A robot arm's joint has a motor, a 100:1 gear, a brake and a sensor in one row. This shaft joins their turning parts. Distances run from the front bearing's front face.

- Front bearing, 20 mm bore: 0 to 7 mm
- Gear's input hub, 19.98 mm bore, pressed on: 7 to 25
- Magnet ring, 23.04 mm bore, bonded: 31 to 51
- Rear bearing, 20 mm bore: 57 to 64; it already sits in the housing when the shaft comes in from the front
- Brake disc, 19.04 mm bore, bonded: 69 to 75, fitted from behind
- Encoder ring, 18.04 mm bore, bonded: 83 to 86, fitted from behind
- A 12 mm tube with the arm's cable runs through the middle at a different speed and mustn't touch.
- Torque 0.8 Nm, at peak 1.4 Nm, from the brake 1 Nm; 2,000 rpm.
- 300 a year.

Everything on this shaft needs a definite place along it, so each part gets a shoulder to stop on, except the front bearing, which stops on the gear's hub.

From the front, the gear's hub stops where 20 mm steps up to 23, and the magnets stop on a collar of 26 mm. The rear bearing's ring stops behind that collar. From there the shaft only gets thinner: 20, 19, then 18 mm. It can therefore pass through the rear bearing in its housing, and disc and encoder ring slide on from behind against their own steps. The bearing seats are turned to 20.01 mm for a light press fit.

The bore is 14 mm, 1 mm clear of the tube all round. That leaves at least 2 mm of wall, under the encoder ring. Strength is no issue: at the brake's seat, 19 mm outside, 1 Nm gives 1,000 / 950 mm³ = 1 MPa of shear. The motor's peak passes only from the magnets to the gear's hub, where the shaft is at least 20 mm outside: 1,400 / 1,200 mm³ = 1.2 MPa.

C45 turns well and keeps its seats through pressing. The shaft is 87 mm long and is blackened, which adds next to nothing to the fits.

The part in FreeCAD (millimetres):

```python
"""Large rotor shaft. z = 0 is the front bearing's rear face, 7 behind the brief's datum, and z points to the front."""

import FreeCAD as App
import Part
from FreeCAD import Vector

# strain wave size 20
HOLLOW = 14
FLANGE = 10
SPIGOT = 8
STATOR = 28
SHAFT = 23
BEARING = (20, 32, 7)
BRAKE = 14
BOARD_SPACER = 6
LEAD_IN = 0.5
SPRING_ROOM = 2
K5 = 0.01


def depths():
    """Where the parts of a joint lie along its axis, as z."""
    gear = -FLANGE - SPIGOT
    stator = gear - 2 - STATOR
    bearing = stator - 2 - BEARING[2]
    bulkhead = bearing - SPRING_ROOM - 2
    board = bulkhead - BRAKE - BOARD_SPACER
    return gear, stator, bulkhead, board


def turned(points):
    """A body of revolution about z from (diameter, z) points."""
    half = [Vector(d / 2, 0, z) for d, z in points]
    face = Part.Face(Part.makePolygon(half + [half[0]]))
    return face.revolve(Vector(0, 0, 0), Vector(0, 0, 1), 360)


def rotor_shaft():
    """It runs in two bearings; the gear's hub, magnets, brake disc and encoder ring each stop on a shoulder."""
    gear, stator, bulkhead, board = depths()
    c, journal, collar = LEAD_IN, BEARING[0] + K5, SHAFT + 3
    front, magnets, disc, ring_, end = BEARING[2], stator + 4, bulkhead - 1, board + 5, board + 1
    return turned([
        (HOLLOW, front), (journal - 2 * c, front), (journal, front - c), (journal, gear),
        (SHAFT - 2 * c, gear), (SHAFT, gear - c), (SHAFT, magnets),
        (collar, magnets), (collar, stator), (SHAFT, stator), (SHAFT, stator - 2),
        (journal, stator - 2), (journal, disc + c), (journal - c, disc),
        (BEARING[0] - 1, disc), (BEARING[0] - 1, ring_), (BEARING[0] - 2, ring_),
        (BEARING[0] - 2, end + 0.3), (BEARING[0] - 2.6, end), (HOLLOW, end),
    ])


result = rotor_shaft()
Part.show(result)
```
